Two belts meet on an intermediate shaft in a robot's arm, and this housing holds the shaft's bearings. Take the flat cast pad it stands on as z 0 and the shaft as the axis.

The bearings are two 6201 (12 × 32 × 10) with a 2 mm spacer between them; the lower one may rest on the pad. The pad has M4 threads at x ±13, y ±41, and under the shaft a round-ended window, 28 along x and 22 wide, in which the lower inner ring and the shaft's end, 3 mm below z 0, turn free. A pulley on the shaft turns over the housing like a bell: Ø66 inside, rim from z 15, web at z 24. The belts pull along x in opposite directions, 314 N at z 34 and 105 N at z 20.5, at peak. To tension the first belt, the housing must slide 2 mm either way along x, pulled by a spring gauge. Clean, dry, 400 a year.

The bearing bore must stand square to the foot, so I mill both in one set-up, from a block of 6061.

The foot is 42 × 94 and only 7 thick. With washer and M4 head the screws reach z 11.8, 3.2 mm lower than the turning rim. The boss is Ø40, a 4 mm wall round the bearings, and stands well inside the Ø66 bell.

The bore opens downward and is 22 deep: two bearings and the spacer exactly. A lip of 1.3 mm with a Ø27 opening holds them from above, and the pad shuts them in from below, so the bore needs no retaining ring. The top ends at z 23.3, 0.7 under the pulley's web.

The upper bearing takes (314 × 29 − 105 × 15.5) / 12 = 620 N, before belt pretension. Four slots allow ±2 mm of travel, and a Ø5 eye on each side takes the gauge's hook.

The part in build123d (millimetres):

```python
"""Idler housing."""

import math
from build123d import *

def pairs(xs, y):
    """Points at y and -y for each x."""
    return [(x, side * y) for x in xs for side in (-1, 1)]


CLEAR = {3: 3.4, 4: 4.5, 5: 5.5, 6: 6.6, 8: 9}
LEAD = 0.5  # lead-in chamfers
POST_Y = 41
TAKE_UP = 2
PULL_HOLE = 5
IDLER_PAD_Z = 238
HOUSING, HOUSING_T, HOUSING_D, HOUSING_R, HOUSING_LIP, LIP_BORE = (42, 94), 7, 40, 6, 1.3, 27
HOUSING_SCREWS, HOUSING_EYES = pairs((-13, 13), POST_Y), pairs((0,), POST_Y)
BEARING, SPACER_T = (12, 32, 10), 2  # 6201
IDLER_STEP_Z = IDLER_PAD_Z + 2 * BEARING[2] + SPACER_T


def shifted(points, dx, dy=0.0):
    return [(x + dx, y + dy) for x, y in points]


def disc(d, z0, z1, at=((0, 0),), plane=Plane.XY, mode=Mode.ADD):
    """Cylinders between two heights over a plane."""
    with Locations(*[plane.location * Location((x, y, (z0 + z1) / 2)) for x, y in at]):
        Cylinder(d / 2, abs(z1 - z0), mode=mode)


def holes(d, z0, z1, at=((0, 0),), plane=Plane.XY):
    disc(d, z0, z1, at, plane, Mode.SUBTRACT)


def turned(outline, x=0.0, mode=Mode.ADD):
    """An outline of (diameter, z) revolved about an upright axis."""
    with BuildSketch(Plane.XZ) as section:
        with BuildLine():
            Polyline([(x + d / 2, z) for d, z in outline], close=True)
        make_face()
    revolve(section.sketch, Axis((x, 0, 0), (0, 0, 1)), mode=mode)


def seat(d, mouth, floor, x=0.0):
    """A bored seat with its lead-in."""
    way = math.copysign(LEAD, floor - mouth)
    turned([(0, mouth), (d + 2 * LEAD, mouth), (d, mouth + way), (d, floor), (0, floor)], x, Mode.SUBTRACT)


def slots(points, inward):
    """Tensioning slots for M4 screws: the piece can slide by TAKE_UP toward -x and by inward toward +x."""
    with BuildSketch() as sketch:
        with Locations(*shifted(points, (TAKE_UP - inward) / 2)):
            SlotCenterToCenter(TAKE_UP + inward, CLEAR[4])
    return sketch.sketch


deep = IDLER_STEP_Z - IDLER_PAD_Z
with BuildPart() as housing:
    with BuildSketch():
        RectangleRounded(*HOUSING, HOUSING_R)
    extrude(amount=HOUSING_T)
    disc(HOUSING_D, HOUSING_T, deep + HOUSING_LIP)
    seat(BEARING[1], 0, deep)
    holes(LIP_BORE, deep, deep + HOUSING_LIP)
    extrude(slots(HOUSING_SCREWS, TAKE_UP), HOUSING_T, mode=Mode.SUBTRACT)
    holes(PULL_HOLE, 0, HOUSING_T, HOUSING_EYES)  # for the tension gauge

result = housing.part
```
